When a pipette's lower end is unscrewed for greasing, the turning sleeve of its counter must not drop out. A small retainer inside the frame prevents this and also seats a spring. Depths in mm below the frame's inner shoulder.
1. The frame has a 13 × 1 internal thread below the shoulder. The pipette's lower end uses the same thread, up to a depth of 5.5.
2. The counter sleeve ends 0.1 above the shoulder. Its end face runs from 7.3 to 9.4 diameter, and it must turn freely.
3. A piston head and a spring, both 6.4 diameter, pass through the middle.
4. A second spring, 9 diameter, pushes up with 7 N; its top lies at 1.5.
5. It is fitted from below with a simple tool and stays put in steam at 121 °C.
6. 40,000 a year.

The thread is already there, so the retainer is a threaded ring. At 5 mm long it has five turns of thread and stops 0.5 mm short of the pipette's lower end, which can then be unscrewed without touching it.

A shelf 1.5 mm thick does both jobs. Its 7.4 mm bore lets the 6.4 mm head and spring through with 0.5 mm a side, yet reaches 1 mm under the rim of the counter sleeve. The 9 mm spring seats on the shelf's underside, in a 9.4 mm counterbore that centres it.

Screwed home on the shoulder, the ring leaves the sleeve its 0.1 mm of play. A slot 2 mm wide and 1.2 mm deep across the lower face takes the tool.

PVDF stands the steam, and 7 N hardly loads it. The ring is moulded, with the thread formed by two jaws.

The part in CadQuery (millimetres):

```python
"""Keeper ring. Screwed home in the frame, so that the counter sleeve stays in when the pipette's lower end is off.

z runs up from the ring's lower face; the frame's shoulder lies at z = 5.
"""

import math
import cadquery as cq

DRAFT = 0.55
LEAN = math.tan(math.radians(DRAFT))
SUPPORT_FLANGE = 1.5
KEEPER_LENGTH = 5
CONE_THREAD = 13
TOOL_SLOT_W = 2
TOOL_SLOT_DEPTH = 1.2

seat = KEEPER_LENGTH - SUPPORT_FLANGE

# Half section: both bores have draft, wider toward z = 0
ring = (
    cq.Workplane("XZ")
    .polyline([
        (9.4 / 2 + LEAN * seat, 0),
        (CONE_THREAD / 2, 0),
        (CONE_THREAD / 2, KEEPER_LENGTH),
        (7.4 / 2, KEEPER_LENGTH),
        (7.4 / 2 + LEAN * SUPPORT_FLANGE, seat),
        (9.4 / 2, seat),
    ])
    .close()
    .revolve(360, (0, 0), (0, 1))
)

# A slot for the service tool across the face at z = 0
tool_slot = cq.Workplane("XY").box(20, TOOL_SLOT_W, 2 * TOOL_SLOT_DEPTH)

result = ring.cut(tool_slot)
```
